- A pair of these guides the sliding idler of a rubber track.
- Front end: fixed in a block with a 20 mm H7 bore, 20 mm deep. Datum: the block's rear face.
- Rear end: slides in a tube whose mouth lies 10 mm behind that face at mid travel. Travel is 10 mm each way.
- In the tube, from its mouth: 6 mm for a wiper, then 50 mm of dry bush with a 20 mm bore, then free space to a wall at 72 mm.
- A hard landing bends the rod with up to 130 N·m where it enters the bush.
- Mud and water reach the exposed part. No regular greasing.
- Make 240 a year.

Rust on the exposed length would ruin wiper and bush, so the rod is stainless 304. It is turned between chuck and centre, then ground.

The bushes set the diameter. The sliding part is 19.95 mm, which gives 0.05 mm of play. The last 20 mm are 20.04 mm, a press fit in the block that needs no screw or pin.

Bending checks out: the section modulus is π × 20³ / 32 = 785 mm³, so 130 N·m gives 166 MPa, below the 205 MPa yield of annealed 304.

The rod stands out 70 mm. With the idler fully back it stops 2 mm short of the tube's wall. Fully forward, it still fills 43 of the 50 mm of bush. With the seat it is 90 mm long. Chamfers of 1 mm help it into bore and wiper.

CAD program (build123d, mm):

```python
"""Guide rod. z = 0 is its free rear end and z runs forward; the block's rear face lies at z = 70."""

from build123d import *

RUN = 0.05  # play of a running fit, off the shaft
ROD_D, ROD_L, ROD_SEAT, ROD_PRESS = 20, 90, 20, 0.04  # H7/s6 in the block


def facing(origin, z_dir, x_dir):
    return Plane(origin=origin, x_dir=x_dir, z_dir=z_dir)


def outline_of(points):
    """A polygon whose face looks up, whichever way round its points go."""
    area = sum(a[0] * b[1] - a[1] * b[0] for a, b in zip(points, [*points[1:], points[0]]))
    Polygon(*(points if area > 0 else points[::-1]), align=None)


def turned(steps, edge=0.5, on=Plane.XY, mode=Mode.ADD):
    """Revolves a half section of (diameter, z), given out along the bottom and up the outside; square outer corners are chamfered."""
    section, points = [Vector(d / 2, z) for d, z in steps], []
    for a, b, c in zip([section[-1], *section], section, [*section[1:], section[0]]):
        u, v = (b - a).normalized(), (c - b).normalized()
        square = edge and b.X > 0 and u.cross(v).Z > 0.999 and min((b - a).length, (c - b).length) > 2.2 * edge
        points += [b - u * edge, b + v * edge] if square else [b]
    with BuildSketch(facing(on.origin, -on.y_dir, on.x_dir)) as half:
        outline_of([(p.X, p.Y) for p in points])
    revolve(half.sketch, Axis(on.origin, on.z_dir), mode=mode)


def shaft(start, *lands, bore=0, edge=0.5):
    """A stepped round from z = start; each land is (diameter, the z at which it ends)."""
    steps, z = [(bore, start)], start
    for d, end in lands:
        steps, z = steps + [(d, z), (d, end)], end
    turned(steps + [(bore, z)], edge)


with BuildPart() as guide:
    shaft(0, (ROD_D - RUN, ROD_L - ROD_SEAT), (ROD_D + ROD_PRESS, ROD_L), edge=1)

result = guide.part
```
